Each rotor of a heavy-lift drone sits at the end of a detachable arm. This part spans the arm, from the coupling at the body to the motor's housing.

- Outer end: the housing clamps it in a 38 mm seat, 48 mm long, against a stop. An M3 locking screw enters from above, 27 mm from that end.
- Inner end: the coupling's shoulder lies 538 mm from the stop. Its tail reaches 40 mm inside, is turned to suit and is bonded in. A 3 mm pin enters from below, 8 mm from the shoulder.
- The rotor's axis lies 50 mm beyond the outer end and lifts up to 155 N.
- Two 4.5 mm leads and a 3 mm cable run inside, with a loose turn that takes up 34 mm across.
- Outdoors, -10 to 50 °C, handled and packed daily.
- As light as it can be; 720 a year.

With 38 mm outside given by the clamp, the wall settles weight, strength and stiffness together.

Where the coupling's tail ends, the moment is 155 N × 548 mm = 85 N m. A 1 mm wall has a section modulus of 1,048 mm³, so it bears 81 MPa, far below the 500 or so at which 7075-T6 yields. By the tube's bending alone, the rotor's axis then rises about 7 mm at full lift and 3 mm in hover. A thinner wall would save little, since the tube weighs only about 175 g, and it would dent in the clamp and in the van.

Drawn tube is sawn to 538 mm and anodised. One jig drills both holes, 3.1 mm on top for the locking screw and 3.05 mm below for the pin, each through a single wall. That clocks the rotor to the coupling, so every arm stands its rotor at the same angle. The 36 mm bore takes the leads' loose turn, with 2 mm to spare.

The model, in CadQuery:

```python
"""Arm tube. Its origin is the middle of its outer end."""

import cadquery as cq

ROTOR_S = 884
DOWEL_SLIP = 3.05
COLLAR_S = 280
SPIGOT_RIM = 16
TAIL_PIN_X = 24
TUBE_D, TUBE_WALL = 38, 1
TUBE_BORE = TUBE_D - 2 * TUBE_WALL
TUBE_STOP = -50
RIVET_X = -77

ARM_TUBE_L = ROTOR_S + TUBE_STOP - COLLAR_S - SPIGOT_RIM

tube = (
    cq.Workplane("YZ")
    .circle(TUBE_D / 2)
    .circle(TUBE_BORE / 2)
    .extrude(-ARM_TUBE_L)
)
rivet_hole = (
    cq.Workplane("XY")
    .center(RIVET_X - TUBE_STOP, 0)
    .circle(3.1 / 2)
    .extrude(TUBE_D)
)
pin_hole = (
    cq.Workplane("XY")
    .center(TAIL_PIN_X - SPIGOT_RIM - ARM_TUBE_L, 0)
    .circle(DOWEL_SLIP / 2)
    .extrude(-TUBE_D)
)

result = tube.cut(rivet_hole).cut(pin_hole)
```
